- We need 1200 a year of the earthed plate that faces the anode cells in a sputter ion pump.
- Ions strike the plate and must throw off a metal film that binds nitrogen, oxygen and carbon oxides. It should last 40,000 h at 1e-4 Pa.
- Datum: the centre of the plate's inner face.
- Anode: 32 cells at +7 kV, their axes square to the plate, in a block 49.2 mm wide and 198 mm high. Their open ends are 8 mm from the datum face.
- Brackets: one at the top and one at the bottom, 58 mm wide, with outer faces 227.8 mm apart. They touch the datum face and take M3 screws at 42 mm across and 214.8 mm up and down. They also earth the plate.
- Pocket wall: 3.5 mm behind the datum face. The element slides in past it, so at least 1 mm must stay free, screw heads included.
- Room: 64 mm wide and 233 mm high.
- Ultra-high vacuum, bakes at 300 °C.

Titanium does the pumping here: it sputters under the ions, and the fresh film binds the gases named. Grade 2 is available as sheet, so the part is a flat plate cut by laser and drilled, with no forming.

It measures 58 × 227.8 mm, in line with the brackets on all sides. The plate reaches 4.4 mm past the cells on each long side, so every cell faces titanium. At the ends it runs about 15 mm past them, which keeps the screws out of the discharge.

The thickness is 2 mm, which leaves 1.5 mm to the pocket wall. A button-head M3 screw stands 1.65 mm high and would touch it, so the four holes are countersunk and the heads lie flush. Each hole is 3.4 mm with a 6.72 mm mouth. The cone is 1.66 mm deep and leaves a 0.3 mm land beneath it.

The corners have a 3 mm radius. Whether 2 mm of titanium lasts 40,000 h has to be tested, because the ions wear it mainly opposite the middle of each cell.

CAD program (build123d, mm):

```python
"""Cathode."""

from build123d import *

STRIP = 1
SHEET = 2
SUNK_HEAD = {3: 6.72, 4: 8.96, 5: 11.2}  # ISO 10642
SUNK_HOLE = {3: 3.4, 4: 5.6, 5: 7.8}  # leaves a land under the head in 2 mm sheet
CELL_D = 18
CELL_ROW = 11
STRAP_H = CELL_ROW * CELL_D + 2 * STRIP
STANDOFF_L = 10.5
END_PLAY = 0.8  # free height for the anode, which outgrows the titanium by 0.5 at 300 C
SHIELD_FLOOR = 2
ELEMENT_W, ELEMENT_H = 58, STRAP_H + END_PLAY + 2 * (STANDOFF_L + SHIELD_FLOOR + STRIP)
CATHODE_SCREW_PITCH, CATHODE_SCREW_EDGE = 42, 6.5
CATHODE_SCREWS = GridLocations(CATHODE_SCREW_PITCH, ELEMENT_H - 2 * CATHODE_SCREW_EDGE, 2, 2).locations

with BuildPart() as part:
    with BuildSketch():
        RectangleRounded(ELEMENT_W, ELEMENT_H, 3)
    extrude(amount=SHEET)
    with Locations((0, 0, SHEET)), Locations(CATHODE_SCREWS):
        CounterSinkHole(SUNK_HOLE[3] / 2, SUNK_HEAD[3] / 2, counter_sink_angle=90)

result = part.part
```
